A motor at one end of the saw's bridge turns the pinion there. This shaft carries the turning to the pinion at the other end, so that both sides advance together.

The two pinion shafts face each other with 4,892 between their ends. Split clamp couplings join them to yours; each comes with the bore you need on your side and can take up to 50 of length. A pillow bearing with the same bore sits 90 from the middle and has to be slid on from one end. In normal travel the far pinion needs 47 N m, and a jam can bring 200. The pinions' radius is 36, and I don't want the far side to lag by more than 0.25 mm in normal travel. It turns at 14 rpm, in a damp hall. 60 a year. Our mill takes 1.3 m.

Twist decides the diameter. With 47 N m over 4,880, a 50 bar turns by 0.0047 rad, which is 0.17 mm at the pinion's radius. A 45 bar would give 0.26, just over the limit.

It is ground C45 bar, sawn to 4,880, with no keyways, shoulders or threads. The clamp couplings hold plain ends, so the pinions can be set at any angle before tightening, and nothing has to go on the mill.

The length leaves 6 to each pinion shaft. That takes up cutting tolerance and still puts 47 into each coupling. The bar is ground to 49.96, so that the bearing slides along it by hand. Bare C45 would rust in the damp hall, so the bar is painted white between the couplings, once they and the bearing are in place, as paint would keep the bearing from sliding.

Between bearing and coupling it sags by 1.3 mm at most, which doesn't matter at 14 rpm.

CAD program (CadQuery, mm):

```python
"""Cross shaft."""

import cadquery as cq

TRACK_X = 2835
TRACK_W = 190
RACK_W = 30
PINION_W = 24
SHAFT_ENDS = (-28, 267)
CROSS_D, CROSS_PLAY = 50, 0.04  # the cross shaft is ground so far under the bearing's bore
COUPLING_GAP = 6
PINION_X = TRACK_X - (TRACK_W + RACK_W + PINION_W) / 2

CROSS_HALF = PINION_X - SHAFT_ENDS[1] - COUPLING_GAP

# Painted white between the couplings, once they and the bearing are in place
result = cq.Workplane("YZ").circle((CROSS_D - CROSS_PLAY) / 2).extrude(CROSS_HALF, both=True)
```
